On each station of a painting carousel, a turning table joins a vertical spindle to the fixture that holds a chair. The spindle, of S235, offers a 30 mm spigot, 5 mm high, above a 40 mm shoulder, which is a lip 2 mm thick on a 31 mm shaft; a 40 mm square steel tube, 280 mm long, lies across the top through the axis, and a steel ring of 228 mm outside diameter hangs underneath to shield the bearings from overspray. It carries a 15 kg chair and a person leaning with 400 N up to 262 mm from the axis, and a carbon brush 6 mm in diameter runs on its underside at 39 mm radius to earth the work. Ninety are made a year.

What the table needs is flatness, weldability and a conducting face. A disc of 6 mm S235, laser-cut, has all three.

The fixture's tube crosses exactly over the spindle's shoulder, and both are 40 mm wide. A lean at the fixture's corner tips it with 400 × 0.262 = 105 N m. The tube passes that on right over the spindle, as a couple across the 30 mm spigot, 3.5 kN each way, so the disc needs no ribs. The shoulder can't take it: a weld round its edge would pull with up to 105,000 / (π × 20²) = 83 N/mm on a lip that stands out 4.5 mm, and bend it at 83 × 4.5 × 6 / 2² = 560 MPa, where S235 yields at 235. So the disc is welded to the spigot, where a plain bore would leave only a 1 mm step for the weld. After laser cutting, the bore gets a 3 mm chamfer at the top, which is filled with weld and ground flush before the tube goes on; that puts 2 mm of weld on the spigot, at 105,000 / (π × 15²) / 2 = 74 MPa. Six millimetres is also 1 mm more than the spigot's height, so the spigot stays below the top and the tube sits flat.

The bore is 30.4 mm, an easy fit that centres the disc for welding. The outside is 230 mm, 1 mm beyond the hanging ring all round, which covers the joint from above. The underside is left plain between shoulder and ring, so the brush has an unbroken track. I zinc plate the table after welding, because paint would insulate it.

The model, in FreeCAD:

```python
"""Table."""

import FreeCAD as App
import Part
from FreeCAD import Vector

TABLE_D = 230
TABLE = 6
BORE_D = 30.4
WELD_CHAMFER = 3  # at the top of the bore, filled with the weld to the spigot

table = Part.makeCylinder(TABLE_D / 2, TABLE)
table = table.cut(Part.makeCylinder(BORE_D / 2, TABLE))

# the weld chamfer, a cone that widens to the top face
table = table.cut(
    Part.makeCone(
        BORE_D / 2,
        BORE_D / 2 + WELD_CHAMFER,
        WELD_CHAMFER,
        Vector(0, 0, TABLE - WELD_CHAMFER),
    )
)

result = table
Part.show(result)
```
